Chips and coolant must stay out of the bearing head of a live lathe centre, whose 18 mm nose turns in the middle of this closure at up to 4,000 rpm. The head has an M35 x 1 internal thread and, 6 mm behind its front face, a shoulder that starts at 32.6 mm diameter; the closure tightens on it to 10 N m, holds an 18 x 24 x 3 mm shaft seal, and backs a wave spring (31.6 mm outside, 24.8 mm inside) that pushes forward with up to 105 N from the shoulder's plane. Repair shops must be able to remove it with a face spanner, it may stand at most 1 mm proud of the head, and 10,000 are needed a year.

A plain ring will do: the spring's 105 N is small, and only the seal touches the turning nose. It is C45, turned from bar and blackened, with thread, seating face and seal seat cut in one chucking so that they run true.

- **Thickness:** 6 mm, flush with the head.
- **Front hole:** 18.8 mm, 0.4 mm clear of the nose all round. The 2.5 mm wall round it shields the seal.
- **Seal seat:** 24 mm, opening to the rear with a lead-in. The seal ends 0.5 mm below the rear face, clear of the spring.
- **Thread ends:** 0.7 mm chamfers reach below the thread's root. They leave a seating ring from 32.6 to 33.6 mm, narrow but enough for 10 N m.
- **Spanner holes:** two of 2.5 mm on a 29 mm circle, about midway between seal seat and thread root, with over 1 mm of metal on each side.

CAD program (OpenSCAD, mm):

```openscad
// Cap.

$fn = 96;

BREAK = 0.2;
LEAD_IN = 0.3;
CAP_L = 6;  // flush with the head
CAP_WALL = 2.5;
CAP_HOLE_D = 18.8;
THREAD_D = 35;
THREAD_CHAMFER = 0.7;
PIN_D = 2.5;  // for a face spanner
PIN_DEPTH = 2.5;
PIN_CIRCLE = 29;
SEAL_D = 24;
SEAL_W = 3;
DRILL_ANGLE = 118;
eps = 0.01;

// Hole from z = 0 that ends in the drill's point.
module drilled(d, depth) {
    rotate_extrude()
        polygon([
            [0, -eps],
            [d / 2, -eps],
            [d / 2, depth],
            [0, depth + d / 2 / tan(DRILL_ANGLE / 2)]
        ]);
}

module body() {
    rotate_extrude()
        polygon([
            [CAP_HOLE_D / 2 + BREAK, 0],
            [THREAD_D / 2 - THREAD_CHAMFER, 0],
            [THREAD_D / 2, THREAD_CHAMFER],
            [THREAD_D / 2, CAP_L - THREAD_CHAMFER],
            [THREAD_D / 2 - THREAD_CHAMFER, CAP_L],
            [SEAL_D / 2 + LEAD_IN, CAP_L],
            [SEAL_D / 2, CAP_WALL + SEAL_W],
            [SEAL_D / 2, CAP_WALL],
            [CAP_HOLE_D / 2 + BREAK, CAP_WALL],
            [CAP_HOLE_D / 2, CAP_WALL - BREAK],
            [CAP_HOLE_D / 2, BREAK]
        ]);
}

difference() {
    body();
    // Spanner holes
    for (a = [0, 180])
        rotate([0, 0, a])
            translate([PIN_CIRCLE / 2, 0, 0])
                drilled(PIN_D, PIN_DEPTH);
}
```
